- Floor of the connector box on top of a 200 V servo motor; the lid above it is 64 x 37 with R1.5 corners. 400 a year.
- Datum: the motor's front face and centre line; x rearward, y sideways. The box covers x 2 to 66.
- Through screws into the motor: M3 at x 14 and 54, y ±15, and one at (46, 13), which also bonds this part to earth.
- An earth terminal is screwed straight to the motor at (31, -13). Its wire runs rearward from there and needs about 17 mm of slack, in a loop of 5 mm radius.
- Sleeved wires pass down at (55, -6.5), 5.5 round, and at x 61.5, 9 across x 4.5.
- A cable clamp stands on top at x 23, y 0. Its M2.5 screw reaches 4.5 below the top face and takes any tug on the leads.

The clamp's screw sets the thickness. At 5 mm the base gives it 4.5 mm of thread, and the screw ends 0.5 mm short of the motor. A base of bent sheet would have too few threads, so this one is milled from 6061 flat bar to the lid's outline.

The earth terminal has to sit on the motor itself. A slot 22 x 7 mm opens the floor over it and runs rearward, so the lowest 3 mm of the wire's loop lies in the base's depth and the rest rises about 7 mm above it.

The two wire openings are 0.5 mm larger than their sleeves, at 6 mm round and 9.5 x 5 mm, so the edges don't cut them. Five plain 3.4 mm holes pass the M3 screws. The base is anodised, which insulates, so the bonding screw needs a serrated washer to bite through to the metal.

The part in CadQuery (millimetres):

```python
"""Box base. The origin is the middle of its underside, 34 mm behind the motor's front face and on its centre line; x rearward, z up."""

import cadquery as cq

HOUSING_L = 66
PHASE_X, PHASE_WAY = 55, 5.5  # the phase wires alone enter the winding's room
SIGNAL_X = 61.5
WIRE_WAY = (9, 4.5)
BOX_L = 64
BOX_W = 37
BOX_R = 1.5
BOX_BASE_H = 5
BOX_X = HOUSING_L - BOX_L / 2
BOX_BOLTS = (40, 30)
LEAD_PITCH = 13
CLAMP_X = 23
EARTH_AT, BOND_AT = (31, -13), (46, 13)  # x, and y from the motor's axis: the earth screw, and the screw that bonds this base and the encoder cable's shield to earth
EARTH_WINDOW = (22, 7)
SLEEVE_ROOM = 0.5
CLEAR = {2: 2.4, 2.5: 2.9, 3: 3.4, 4: 4.5, 5: 5.5}


def grid(across, up=None):
    up = across if up is None else up
    return [(sx * across / 2, sy * up / 2) for sx, sy in ((1, 1), (-1, 1), (-1, -1), (1, -1))]


EARTH_WINDOW_AT = (EARTH_AT[0] - EARTH_WINDOW[1] / 2 - BOX_X + EARTH_WINDOW[0] / 2, EARTH_AT[1])
PHASE_AT = (PHASE_X, -LEAD_PITCH / 2)

CLAMP_SCREWS = [(CLAMP_X - BOX_X, 0)]
BASE_SCREWS = [*grid(*BOX_BOLTS), (BOND_AT[0] - BOX_X, BOND_AT[1])]
PHASE_HOLES = [(PHASE_AT[0] - BOX_X, PHASE_AT[1])]

base = (
    cq.Workplane("XY")
    .rect(BOX_L, BOX_W)
    .extrude(BOX_BASE_H)
    .edges("|Z")
    .fillet(BOX_R)
    .faces(">Z")
    .workplane(origin=(0, 0, BOX_BASE_H))
    .pushPoints([EARTH_WINDOW_AT])
    .slot2D(*EARTH_WINDOW)
    .cutThruAll()
    .pushPoints([(SIGNAL_X - BOX_X, 0)])
    .slot2D(WIRE_WAY[0] + SLEEVE_ROOM, WIRE_WAY[1] + SLEEVE_ROOM, 90)
    .cutThruAll()
    .pushPoints(PHASE_HOLES)
    .hole(PHASE_WAY + SLEEVE_ROOM)
    .pushPoints(BASE_SCREWS)
    .hole(CLEAR[3])
    .pushPoints(CLAMP_SCREWS)
    .hole(2.5)
)

result = base
```
